Please design the closing member of a 2 inch butterfly valve, with whatever carries it and turns it. Distances are from the pipe's centre along the turning axis.

It shuts a silicone seat of 47.5 mm bore and 59.8 outside, held in a 60 mm steel recess. Hollow pads in the seat, 17.5 across on a ball of 47.6, surround two 11.8 mm holes for the stems. Plastic bearings of 13 mm bore lie from 30 to 42.8 on both sides. One side is closed by a plug at 43.5. On the other, a plate with a 13 mm bore lies from 50 to 56.5, then a lever with a 10 mm square hole from 56.7 to 76.7. An M5 × 12 screw over a 2 mm washer must clamp the lever endwise.

Loads: 10 bar on the shut face and up to 19 N m. Open, at least 60% of the bore stays clear. Wetted faces Ra 0.8 µm, no crevices. Quantity: 10,000 a year.

No crevices means no joint between disc and stems, so it is one stainless 316L forging, turned on rim and journals, milled, tapped, polished and passivated.

The rim is turned to a ball of 49.5 mm. That squeezes the seat's 6.15 mm wall by 0.9 mm after closing the gap behind it. The same ball forms the hubs' ends, which press 0.95 mm into the pads.

The blade is 8 mm thick at the middle and 5.6 near the rim. The hubs taper into it as cones, which leaves about 71% of the bore clear.

Each 12.9 mm stem takes 962 N at 10 bar and bends at about 57 MPa. The short one ends at 43, clear of the plug.

The drive is a 9.96 mm square with its corners turned to 12, so that the seat's hole stretches over it easily. It starts at 56.7 with a shoulder for the lever and stops at 76.2, 0.5 short of the lever's end, so the screw clamps the lever and not the stem.

The part in CadQuery (millimetres):

```python
"""Disc."""

import math

import cadquery as cq

FLAT_X = 50  # seating of the notch plate, from the pipe's axis
DISC_D = 49.5  # 2 larger than the seat's bore as moulded: the shut rim squeezes its wall by 15%
BLADE_T, RIM_T = 8, 5.6  # the rim's round leads it into the rubber
STOCK, RIM_STOCK = 1, 0.7  # on the forging
HUB_TIP, HUB_CREST, HUB_END, HUB_ROUND = (9, 2), (21.5, 10), 26, 3  # cones that carry the stems (along, radius)
STEM_D, IDLE_END, STEM_CHAMFER, STEM_FILLET = 12.9, 43, 0.8, 1
DRIVE_D, LEAD_IN = 12, 1.5  # the square's corners are turned down to slip through the bush's hole, and a cone leads onto the journal
SQUARE, SQUARE_PLAY, SQUARE_CHAMFER = 10, 0.04, 0.5
THREAD_D, THREAD_DEPTH, TAP_DRILL, DRILL_DEPTH = 5, 13, 4.2, 17  # M5
PLATE_X = 1.5
PLATE_T = 5
PLATE_FLOAT = 0.2
INSERT_L = 20
STEM_SHORT = 0.5
INSERT_X = PLATE_X + PLATE_T + PLATE_FLOAT
WELL_X = INSERT_X + INSERT_L
SQUARE_START, DRIVE_END = FLAT_X + INSERT_X, FLAT_X + WELL_X - STEM_SHORT


def disc_forging():
    """The lens and its two hubs, with stock on the rim and the stems."""
    rim, stem = DISC_D / 2 + RIM_STOCK - RIM_T / 2 + 0.3, STEM_D / 2 + STOCK
    # the faces are arcs that stand square to the blade's axis at its middle
    sag = (BLADE_T - RIM_T) / 2
    face_r = (sag**2 + rim**2) / (2 * sag)
    mid = (BLADE_T / 2 - face_r + math.sqrt(face_r**2 - (rim / 2) ** 2), rim / 2)
    forging = (
        cq.Workplane("YZ")
        .moveTo(BLADE_T / 2, 0)
        .threePointArc(mid, (RIM_T / 2, rim))
        .threePointArc((0, DISC_D / 2 + RIM_STOCK), (-RIM_T / 2, rim))
        .threePointArc((-mid[0], mid[1]), (-BLADE_T / 2, 0))
        .close()
        .revolve(360, (0, 0, 0), (1, 0, 0))
    )
    for way, end in ((-1, IDLE_END + STOCK), (1, DRIVE_END + STOCK)):
        outline = [(HUB_TIP[0], 0), (end + 1, 0), (end, stem), (HUB_END, stem), HUB_CREST, HUB_TIP]
        points = [(way * x, r) for x, r in outline[::way]]
        profile = (
            cq.Sketch()
            .polygon(points + points[:1])
            .vertices(">>Y[-2]")
            .fillet(1.5)
            .reset()
            .vertices(">Y")
            .fillet(HUB_ROUND)
            .reset()
        )
        hub = cq.Workplane("XY").placeSketch(profile).revolve(360, (0, 0, 0), (1, 0, 0))
        forging = forging.union(hub)
    return forging


# the turned envelope: a ball on its two stems, with a fillet where they meet
ball_r, stem_r = DISC_D / 2, STEM_D / 2
fillet_x = math.sqrt((ball_r + STEM_FILLET) ** 2 - (stem_r + STEM_FILLET) ** 2)
ball_x = fillet_x * ball_r / (ball_r + STEM_FILLET)
ball_y = (stem_r + STEM_FILLET) * ball_r / (ball_r + STEM_FILLET)
turned = (
    cq.Workplane("XY")
    .moveTo(-IDLE_END, 0)
    .lineTo(DRIVE_END, 0)
    .lineTo(DRIVE_END, DRIVE_D / 2)
    .lineTo(SQUARE_START, DRIVE_D / 2)
    .lineTo(SQUARE_START - LEAD_IN, stem_r)
    .lineTo(fillet_x, stem_r)
    .tangentArcPoint((ball_x, ball_y), relative=False)
    .threePointArc((0, ball_r), (-ball_x, ball_y))
    .tangentArcPoint((-fillet_x, stem_r), relative=False)
    .lineTo(-IDLE_END + STEM_CHAMFER, stem_r)
    .lineTo(-IDLE_END, stem_r - STEM_CHAMFER)
    .close()
    .revolve(360, (0, 0, 0), (1, 0, 0))
)

around_square = (
    cq.Workplane("YZ", origin=(SQUARE_START, 0, 0))
    .circle(STEM_D)
    .rect(SQUARE - SQUARE_PLAY, SQUARE - SQUARE_PLAY)
    .extrude(DRIVE_END)
)

disc = (
    disc_forging()
    .intersect(turned)
    .cut(around_square)
    .faces(">X")
    .edges()
    .chamfer(SQUARE_CHAMFER)
)
disc = (
    disc.faces(">X")
    .workplane(origin=(DRIVE_END, 0, 0))
    .cboreHole(TAP_DRILL, THREAD_D, THREAD_DEPTH, DRILL_DEPTH)
)

result = disc
```
